A rubber impeller turns in a bronze pump chamber and needs a replaceable face to rub on at the chamber's inner end. Measure from the chamber floor and the shaft axis.

- Chamber: 57 mm bore; the cover's inner face lies 33.11 mm from the floor.
- Impeller: 31.85 ± 0.15 mm wide, to be squeezed between plate and cover by 0.1 to 0.45 mm. Its hub is 27 mm across; its vanes are 3.4 mm thick at 18 mm radius.
- A 16 mm shaft end passes through during assembly.
- Behind the plate sits a shaft seal with an 18 mm bore. It needs water from the chamber, and must drain downwards.
- A fixed lug at the top, 3 mm wide and 1 mm deep, reaches in to 24 mm radius and can stop the plate turning.
- Sea water, up to 3,000 rpm; 1,000 plates a year.

Squeeze decides the thickness. A 1.52 mm plate leaves 31.59 mm for the impeller, which is then pressed by 0.11 to 0.41 mm over its whole tolerance. To keep within 0.1 to 0.45 mm, the sheet itself must measure 1.51 to 1.56 mm. Common sheet can be about 0.05 mm off, so it is ordered to these limits and measured before cutting.

The plate is flat with plain cut-outs, so it is laser cut from rolled phosphor bronze sheet and tumbled. The rolled face is smooth enough for the rubber, and bronze stands sea water.

At 56.6 mm across it drops into the bore with 0.2 mm all round. The 19 mm hole clears the shaft end. A notch at the top, 3.6 mm wide and reaching in to 23.7 mm radius, takes the lug with 0.3 mm of play on each side.

One 3 mm slot runs down from the hole to 18 mm radius. It passes the hub's edge by 4.5 mm and opens about 12.5 mm² to the chamber, which wets the seal and drains it. The slot is narrower than a vane there, so each passing vane can cover it.

The model, in CadQuery:

```python
"""Wear plate."""

import cadquery as cq

BORE_D = 57
WEAR_D, WEAR_T, WEAR_HOLE = BORE_D - 0.4, 1.52, 19
WEAR_SLOT_W, WEAR_SLOT_R = 3, 18  # narrower than a vane; it wets and drains the seal past the impeller's hub
LUG_W = 3
LUG_R = 24
LUG_PLAY = 0.6

plate = (
    cq.Workplane("XY")
    .circle(WEAR_D / 2)
    .circle(WEAR_HOLE / 2)
    .extrude(WEAR_T)
    .pushPoints([(0, -WEAR_SLOT_R / 2)])
    .slot2D(WEAR_SLOT_R, WEAR_SLOT_W, 90)
    .cutBlind(WEAR_T)
    .pushPoints([(0, LUG_R + BORE_D / 2)])
    .slot2D(BORE_D + LUG_PLAY, LUG_W + LUG_PLAY, 90)
    .cutBlind(WEAR_T)
)

result = plate
```
